- The long member of a robot's upper arm, between two end fittings that will be glued in.
- Fittings: each has a spigot 100.4 mm across and 30 mm long. The shoulders behind the spigots stand 397.7 mm apart.
- Each spigot carries a 3 mm radial pin, 3 mm from its shoulder, standing 1.3 mm proud. The two pins must end up in line, since they set the joints parallel.
- Glue gap: 0.1 mm on the radius.
- Stiffness: with 98 N hung 979 mm beyond the tube's middle, its bending may add 0.5 mm of sag there.
- Strength: 555 N m of bending in a collision.
- Wires run loose inside. The folded forearm passes beside it, so stay within 150 mm across.
- Workshop dust and damp. 5,000 a year.

Stiffness and the glued ends set the section; strength hardly matters. A drawn 6061-T6 tube of 108 x 4 mm has a second moment of 1.77 million mm⁴. The sag is 98 x 979² x 398 / (69,000 x 1.77 million) = 0.31 mm, inside the 0.5 mm allowed.

Drawn bores are not true enough for a 0.1 mm glue gap, so both ends are bored to 100.6 mm for 31 mm, with a short taper back to 100. Even there 555 N m gives only 555,000 / 30,600 = 18 MPa.

Each end has a blind keyway, 3.03 mm wide, 1.6 mm deep and 5 mm long. The pin slides in as the fitting is pushed home and is hidden afterwards. The 4 mm wall leaves 2.1 mm under the keyway; a 3 mm wall would leave 1.1. Both keyways are cut in line.

Sawing to 397.7 mm, boring, keying and anodising complete it.

The part in CadQuery (millimetres):

```python
"""Upper tube."""

import cadquery as cq

UPPER_ARM = 612.7
KEY_D = 3
DOWEL_FIT = 0.03
KEY_SLOT = KEY_D + DOWEL_FIT
LARGE_PORT = 88
MEDIUM_PORT = 69
UPPER_R = 54
UPPER_WALL = 4
SHOULDER_END = 38
ELBOW_END = 20
SOCKET = 30
SOCKET_BORED = 0.3
LAP_KEY_Z, KEYWAY = 3, 1.6  # the lap's pin slides into a blind keyway
UPPER_TUBE = UPPER_ARM - LARGE_PORT - MEDIUM_PORT - SHOULDER_END - ELBOW_END
KEYWAY_L = LAP_KEY_Z + KEY_D / 2 + 0.5


def socket_section(r, wall):
    """A tube's bored end, from its mouth inward."""
    bore = r - wall + SOCKET_BORED
    return [(bore + 0.3, 0), (bore, 0.3), (bore, SOCKET + 1), (r - wall, SOCKET + 2)]


r = UPPER_R
wall = UPPER_WALL
length = UPPER_TUBE

socket = socket_section(r, wall)
far_socket = [(x, length - z) for x, z in reversed(socket)]
piece = (
    cq.Workplane("XZ")
    .polyline([(r, length), (r, 0), *socket, *far_socket])
    .close()
    .revolve(360, (0, 0, 0), (0, 1, 0))
)

keyway = (
    cq.Workplane("XY")
    .box(2 + SOCKET_BORED + KEYWAY, KEY_SLOT, KEYWAY_L, centered=(False, True, False))
    .edges("|Z and >X")
    .fillet(0.8)
    .translate((r - wall - 2, 0, 0))
)
for z in (0, length - KEYWAY_L):
    piece = piece.cut(keyway.translate((0, 0, z)))

result = piece
```
